- Holds the foot of a lifting screw in a vehicle's base plate; four screws carry the deck, so 480 are needed a year.
- Heights are from the base plate's top face. The plate is 7.94 mm thick, with a 58.3 mm hole and four M6 threads on a 74 mm circle.
- Bearings: two angular contact, 20 × 47 × 14 mm each, stacked from −8.9 to 19.1.
- Above: a turning disc of 58 mm, its underside at 26.1.
- Below: a turning pulley of 60 mm, its top at −14.9; a 28 mm sleeve joins it to the bearings.
- Thrust: up to 4.6 kN downward, in a sideways stop with the load off centre.
- Side pull of the belt: up to 1,250 N, at −57.
- Grease and bronze wear fall from above.

The thrust goes down, so the housing has a lip under the bearings. It is 4 mm thick with a 40 mm hole. Between the hole's 0.5 mm bevel and the outer race's 1 mm rounding, a flat ring 2 mm wide bears the race: 4,600 N on 270 mm² is 17 MPa, which is little for S355. The hole clears the sleeve.

To keep the screw low, the bearings sink through the base plate. The body, 58 mm across, reaches 13 mm below the plate's top and stays 2 mm off the pulley. A flange 86 mm wide and 10 mm thick rests on the plate. The thrust presses it down, so its four screws have only the belt's tilting pull to hold.

The seat is 47.02 mm, as the outer races stand still under their load and may slide in. A circlip groove above them keeps the pair in. The wall rises 6 mm past the bearings, to 1 mm under the turning disc, so that little dirt gets in.

It is turned from S355, with seat, groove and flange face in one chucking.

The part in build123d (millimetres):

```python
"""Jack housing."""

import math
from build123d import *

BASE_T = 7.94
CLEAR = {3: 3.4, 4: 4.5, 5: 5.5, 6: 6.6, 8: 9, 10: 11, 12: 13.5}  # ISO 273 medium
SLIDE = 0.02
BASE_Z = 100
BASE_TOP = BASE_Z + BASE_T
JACK_BEARING, JACK_D, JACK_FLANGE, JACK_PCD = (20, 47, 14), 58, (86, 10), 74
SLEEVE_L = 6
PULLEY_L = 28
PULLEY_Z = 65
JACK_SEAT = PULLEY_Z + PULLEY_L + SLEEVE_L - BASE_TOP


def polar(d, angles, z=0):
    return [Pos(d / 2 * math.cos(math.radians(a)), d / 2 * math.sin(math.radians(a)), z) for a in angles]


def spaced(count, first=0):
    return [first + k * 360 / count for k in range(count)]


def turned(start, outside, bore=(), edge=0.5):
    """Half section of a turned piece from z = start; outside and bore are (diameter, up to z). Its outer corners get a lead-in."""
    def stairs(steps):
        return [point for (d, z), before in zip(steps, [start] + [z for _, z in steps]) for point in ((d / 2, before), (d / 2, z))]

    ring = stairs(outside) + stairs(bore or [(0, outside[-1][1])])[::-1]
    corners = []
    for before, here, after in zip(ring[-1:] + ring, ring, ring[1:] + ring[:1]):
        a, b = Vector(here) - Vector(before), Vector(after) - Vector(here)
        cut = min(edge, 0.6 * a.length, 0.6 * b.length)
        corners += [Vector(here) - a.normalized() * cut, Vector(here) + b.normalized() * cut] if cut > 0.1 and here[0] and a.cross(b).Z > 0 else [Vector(here)]
    with BuildSketch(Plane.XZ) as section:
        Polygon(*corners, align=None)
    return section.sketch


def band(inner, outer, low, high):
    """Half section of a plain ring or groove."""
    return turned(low, [(outer, high)], [(inner, high)], edge=0)


JACK_SHOULDER = JACK_SEAT + 2 * JACK_BEARING[2]

top = JACK_SHOULDER + 6
with BuildPart() as housing:
    revolve(turned(JACK_SEAT - 4, [(JACK_D, 0), JACK_FLANGE, (JACK_D, top)], [(40, JACK_SEAT), (JACK_BEARING[1] + SLIDE, top)]))
    revolve(band(JACK_BEARING[1] - 1, 49.5, JACK_SHOULDER, JACK_SHOULDER + 1.85), mode=Mode.SUBTRACT)  # DIN 472
    with Locations(*polar(JACK_PCD, spaced(4, 45))):
        Hole(CLEAR[6] / 2)

result = housing.part
```
